We need the beam that carries a shelf robot's two front castors and rocks on a lengthwise pin, so both stay on an uneven floor. Take the castors' mounting plane as zero height and the pin as the middle.

- Castors: 380 mm apart, plates 84 mm square, four M6 screws on a 66 mm square. The 60 mm wheels swivel from 19 mm below the plane downward, and reach a 57 mm radius at their axles, 49 mm below it.
- Pivot: a bushed tube, 25 mm outside and 127 mm long, to be welded in with its axis 22 mm below the plane.
- Chassis: a flat plate 11 mm above the plane, with clearance holes over the outer castor screws. Screw tips stand 0.5 mm out of it at 218 mm each side, 15 mm fore and aft.
- Room for all but the tube: 470 mm across, 126 mm lengthwise.

Each castor carries 1,300 N. The beam must rock at least 1° each way. Dry, dusty hall; 2,000 a year.

The beam is bent hardest at the pivot: 1,300 N × 190 mm = 247 Nm. A flat bar thin enough to leave room for rocking would be too weak, so I fold a channel from 5 mm S235, 464 × 104 mm, with its flanges down. They are 49 mm deep at the middle, where the tube passes through both, and taper to 25 mm at the tips, clear of the swivelling wheels. With the tube's holes taken out, the middle section sees about 70 MPa against a yield of 235.

The back lies 6 mm under the chassis plate, which allows asin(6/232) = 1.48° each way. A notch in each end passes the screw tips there. Castor screws go into threads tapped in the 5 mm back, so no nuts stand up into that gap. Six 56 mm holes lighten it. Laser cutting and folding need no special tool. The tube's holes start only 4 mm from the bends, where folding would pull them out of round, so both are bored afterwards, in one line. Zinc plating suits a part hidden in the chassis; it goes on once the tube is welded in, as welding over zinc gives harmful fumes and porous seams.

CAD program (CadQuery, mm):

```python
"""Castor beam. A folded channel, drawn on its back: z = 0 is the back's outer face, 5 mm above the castors' mounting plane, and +z points down in the robot."""

import cadquery as cq

SIDES = (1, -1)


def grid(w, h, about=(0, 0)):
    return [(about[0] + i * w / 2, about[1] + j * h / 2) for i in SIDES for j in SIDES]


STEEL = 5
CASTOR_X = 190
CASTOR_BOLTS = 66
CASTOR_D = 60
CASTOR_SIDE = 84
CASTOR_HEAD = 19
CASTOR_Z = CASTOR_D + CASTOR_HEAD
BEAM_HALF, BEAM_W, BEAM_Z, BEAM_PIVOT_Z = CASTOR_X + CASTOR_SIDE / 2, 104, CASTOR_Z + STEEL, 57
BEAM_FLANGE, BEAM_NOTCH = ((20, 49), (165, 25), (BEAM_HALF, 25)), (42, 42, 10)  # a flange's edge: x, depth; the notches clear the screw tips under the chassis plate
BEAM_HUB_HOLE = 25.25
WINDOW_D = 56
CASTOR_SCREWS = [p for s in SIDES for p in grid(CASTOR_BOLTS, CASTOR_BOLTS, (s * CASTOR_X, 0))]


def bellied(edge):
    """An outline that is straight along y = 0 and deepest in the middle; edge is the right half of its far side."""
    points = [*edge, (edge[-1][0], 0)]
    return cq.Workplane("XZ").polyline(points[::-1] + [(-x, y) for x, y in points]).close()


r = STEEL
channel = (
    cq.Workplane("XY")
    .box(2 * BEAM_HALF, BEAM_W, BEAM_W, centered=(True, True, False))
    .edges("|X and <Z")
    .fillet(r + STEEL)
)
inside = (
    cq.Workplane("XY", origin=(0, 0, STEEL))
    .box(2 * BEAM_HALF, BEAM_W - 2 * STEEL, BEAM_W, centered=(True, True, False))
    .edges("|X and <Z")
    .fillet(r)
)
flanges = bellied(BEAM_FLANGE).extrude(BEAM_W, both=True).edges("|Y and (not <Z)").fillet(8)

notch = (
    cq.Workplane("XY")
    .box(BEAM_NOTCH[0], BEAM_NOTCH[1], STEEL, centered=(True, True, False))
    .edges("|Z")
    .fillet(BEAM_NOTCH[2])
    .translate((BEAM_HALF, 0, 0))
)
screws = cq.Workplane("XY").pushPoints(CASTOR_SCREWS).circle(6 / 2).extrude(STEEL)
windows = cq.Workplane("XY").rarray(68, 1, 6, 1).circle(WINDOW_D / 2).extrude(STEEL)
hub = (
    cq.Workplane("XZ")
    .center(0, BEAM_Z - BEAM_PIVOT_Z)
    .circle(BEAM_HUB_HOLE / 2)
    .extrude(BEAM_W, both=True)
)

result = (
    channel.cut(inside)
    .intersect(flanges)
    .cut(notch)
    .cut(notch.mirror("YZ"))
    .cut(screws)
    .cut(windows)
    .cut(hub)
)
```
